- The end of a mechanical finger, which presses on what the wearer holds. It should look like a fingertip, nail included.
- Measured from its pivot, the tip should end 28 to 35 mm ahead; the pad's middle is 26 ahead and 10 below.
- It hangs on a 4 mm post between two cheeks: 12.8 mm over the outside, 6.2 apart, but 8.8 apart within 5.6 of the pivot. Their ears have radius 5.2.
- Straight, it stops on the cheeks' front corners, in the pivot's plane and up to 6.5 above it. It bends 75° and stops on their palm edges, which slope 28°.
- A 0.6 mm line arrives 2.4 to one side of centre and leaves 2.4 to the other. It must pull on an arm of about 3.2 below the pivot, with no knot here.
- An elastic ring of 1.3 mm cord ends 2.5 behind and 3.3 above the pivot.
- Loads: 0.25 kg held; 25 N knocks upward or sideways. Sweat and washing.
- Yearly need: 50.

Small lanes and undercuts in a run of 50 point to sintered PA12. It is printed on its side, so the layers run along the hook that holds the ring.

The body is 11.6 mm wide and 31.5 long, with a back sloping 13° over a rounded pad and a shallow nail recess. Behind it an 8.4 mm hub fills the space between the ears less 0.2 a side. Its bore is reamed to 4.05. A side knock on the pad, 28 from the pivot, gives 25 × 28 = 700 N mm and presses it with only 17 MPa.

An open lane 1.4 wide runs each side of a 3.4 mm fin. The lanes' floor, radius 2.9, is the drum: with half the line's thickness it gives the 3.2 arm. The lanes meet over a round bridge just ahead, so the line simply doubles back. The fin is notched as a hook for the ring.

The back's square rear edge is the straight stop. A knock puts 107 N on it, about 22 MPa. A slanted face below ends the bend at 75°.

The model, in build123d:

```python
"""Fingertip."""

from math import atan2, cos, degrees, hypot, radians, sin, tan
from build123d import *

A1_HEIGHT = 48  # first pivot above the table
LINK = 29  # first pivot to second
DROOP = 5  # the straight finger points this far below the socket's axis
A2_RANGE = 75
BARREL_L = 13  # a stock length
POST_PLAY = 0.1  # under each head, so that the screw seats on the barrel
WIDTH = BARREL_L - 2 * POST_PLAY
CHEEK = 3.3
CHANNEL = WIDTH - 2 * CHEEK
EAR_R, EAR_GAP = 5.2, 0.4
SCOOP_R = EAR_R + EAR_GAP
EAR_T, SIDE_GAP = 2, 0.2  # the ears are thinned from inside, so that a long hub takes the thumb's side load
HUB_W = WIDTH - 2 * (EAR_T + SIDE_GAP)
FIN_W = 3.4
BACK, BELLY = 6.5, 9.8  # above and below the pivots
BEVEL = 28  # palm-side bevels: the closing stops
EDGE_R = 0.5
LEAD_IN = 0.3
TONGUE_BORE = 4.05  # the pad has 0.9 of side play either way, from this hinge and the first together
REAM_STOCK = 0.01  # the pivot bore sinters small, so it is drawn just under size and then cut to it
LANE_W, LANE_Y = (CHANNEL - FIN_W) / 2, (CHANNEL + FIN_W) / 4  # the two runs pass either side of the fins
TIP_DRUM_R = 2.9
RING_CORD = 1.3
SOCKET_SEAT, TIP_SEAT = (-5.4, 4), (2.5, 3.3)  # x and z of its two notches, from each pivot
SEAT_W, SEAT_R, HOOK_R = 1.5, 0.7, 1
TIP_CAM_X = 1.2
RING_RUN, RING_RISE = LINK + SOCKET_SEAT[0] - TIP_SEAT[0], SOCKET_SEAT[1] - TIP_SEAT[1]
RING_SPAN = hypot(RING_RUN, RING_RISE)
TIP_W = 11.6
TIP_SLOPE = 13
TIP_L = 31.5
PAD = [(-29.8, -6), (-26, -10), (-20.5, -11.1), (-14, -10.2), (-5, -8)]
PAD_R = 2
NAIL_X, NAIL_D, NAIL_DEPTH, NAIL_SLOPE, NAIL_EDGE = -21, 12.4, 0.8, 16, 0.8
TIP_HUB_R = 4
TIP_NECK = [(0, -3.5), (0, 5.8), (-6.4, 4.4), (-6.4, 0)]
TIP_FIN = [(0, 0), (2.5, 4.6), (6.8, 7), (7.6, 1), (2.5, -3)]
BRIDGE_L, BRIDGE_ROOM = 2.5, 2  # the line is doubled over a round bridge just ahead of the drum
SOCKET_AT = Pos(0, 0, A1_HEIGHT)
MIDDLE_AT = SOCKET_AT * Rot(0, -DROOP, 0)
TIP_AT = MIDDLE_AT * Pos(-LINK, 0, 0)
RING_AT = MIDDLE_AT * Pos(SOCKET_SEAT[0], 0, SOCKET_SEAT[1]) * Rot(0, -degrees(atan2(RING_RISE, RING_RUN)), 0) * Pos(-RING_SPAN / 2, 0, 0)
SIDES = (1, -1)


def polar(radius, angle):
    return Vector(radius * cos(radians(angle)), radius * sin(radians(angle)))


def turned(points, angle):
    return [Vector(p).rotate(Axis.Z, angle) for p in points]


def bevel_line(side):
    """Where a cheek's bevel leaves the ear, and where it meets the belly; side 1 at the first pivot, -1 at the second."""
    start = polar(EAR_R, BEVEL - 90)
    corner = start - polar((BELLY + start.Y) / sin(radians(BEVEL)), BEVEL)
    return [Vector(side * p.X, p.Y) for p in (start, corner)]


def pivot_bore(diameter, length, x=0):
    """A bore across the finger, with a lead-in at each mouth."""
    r, half = (diameter - REAM_STOCK) / 2, length / 2
    with BuildSketch() as section:
        with Locations((x, 0)):
            Polygon((0, -half), (r + LEAD_IN, -half), (r, LEAD_IN - half), (r, half - LEAD_IN), (r + LEAD_IN, half), (0, half), align=None)
    return Solid.revolve(section.face(), 360, Axis((x, 0, 0), (0, 1, 0)))


def ring_room(piece_at):
    """The ring's notch in a tongue's fin; the hook that it leaves has rounded corners."""
    with BuildPart() as room:
        with BuildSketch(Plane(piece_at.inverse() * RING_AT).offset(-RING_CORD / 2)):
            Rectangle(RING_SPAN - RING_CORD + 2 * SEAT_W, CHANNEL)
            RectangleRounded(RING_SPAN - RING_CORD, FIN_W, HOOK_R, mode=Mode.SUBTRACT)
        extrude(amount=BACK)
        fillet(room.faces().sort_by(Axis.Z)[0].outer_wire().edges().filter_by(Axis.Y), SEAT_R)
    return room.part


back_at = lambda x: BACK + x * tan(radians(TIP_SLOPE))
bevel_start, bevel_end = turned(bevel_line(-1), -A2_RANGE)
nail_root = Plane((NAIL_X, 0, back_at(NAIL_X) - NAIL_DEPTH)).rotated((0, -NAIL_SLOPE, 0))
brow = (-TIP_L, back_at(-TIP_L))
notch, bore = ring_room(TIP_AT), pivot_bore(TONGUE_BORE, HUB_W)
with BuildPart() as tip:
    # Flat back and flanks over a rounded pad
    with BuildSketch(Plane.XZ):
        with BuildLine():
            Polyline(PAD[-1], (0, -TIP_DRUM_R), (0, BACK), brow)
            Spline(brow, *PAD)
        make_face()
    extrude(amount=TIP_W / 2, both=True)
    fillet(tip.edges().filter_by(GeomType.BSPLINE), PAD_R)
    back = tip.faces().filter_by(GeomType.PLANE).sort_by(Axis.Z)[-1]
    fillet(back.edges().filter_by(GeomType.LINE).sort_by(SortBy.LENGTH)[-2:], EDGE_R)
    # Nail
    with BuildSketch(nail_root):
        with Locations((-NAIL_D, 0)):
            SlotOverall(2 * NAIL_D, NAIL_D)
    extrude(amount=BACK, mode=Mode.SUBTRACT)
    fillet(tip.faces().filter_by(nail_root).edges().filter_by(GeomType.CIRCLE, reverse=True), NAIL_EDGE)
    # Room for the cheeks; the slanted face is the closing stop
    with BuildSketch(Plane.XZ):
        Polygon((0, 0), bevel_start, bevel_end + (bevel_end - bevel_start), (BACK, -2 * BELLY), (BACK, 0), align=None)
        Circle(SCOOP_R)
    extrude(amount=WIDTH, both=True, mode=Mode.SUBTRACT)
    # Tongue: hub, neck and hook
    with BuildSketch(Plane.XZ):
        Circle(TIP_HUB_R)
        Polygon(*TIP_NECK, align=None)
    extrude(amount=HUB_W / 2, both=True)
    with BuildSketch(Plane.XZ):
        Polygon(*TIP_FIN, align=None)
    extrude(amount=FIN_W / 2, both=True)
    # An open lane each side of the hook; its floor is the tendon's drum below, and the ring's cam behind
    for side in SIDES:
        with BuildSketch(Plane.XZ.offset(side * LANE_Y)):
            Polygon((-BACK, 0), (TIP_SEAT[0], 0), (TIP_SEAT[0], BACK), (BACK, BACK), (BACK, -BACK), (-BACK, -BACK), align=None)
            Circle(TIP_DRUM_R + BRIDGE_L, mode=Mode.INTERSECT)
            with Locations((TIP_CAM_X / 2, 0)):
                SlotCenterToCenter(TIP_CAM_X, 2 * TIP_DRUM_R, mode=Mode.SUBTRACT)
        extrude(amount=LANE_W / 2, both=True, mode=Mode.SUBTRACT)
    # The lanes meet over the bridge
    with BuildSketch(Plane.YZ.offset(-TIP_DRUM_R)):
        with Locations((0, BRIDGE_ROOM - LANE_W - BELLY / 2)):
            SlotCenterToCenter(BELLY, CHANNEL, rotation=90)
        with Locations((0, -BELLY)):
            SlotCenterToCenter(2 * BELLY, FIN_W, rotation=90, mode=Mode.SUBTRACT)
    extrude(amount=-BRIDGE_L, mode=Mode.SUBTRACT)
    add([notch, bore], mode=Mode.SUBTRACT)

result = tip.part
```
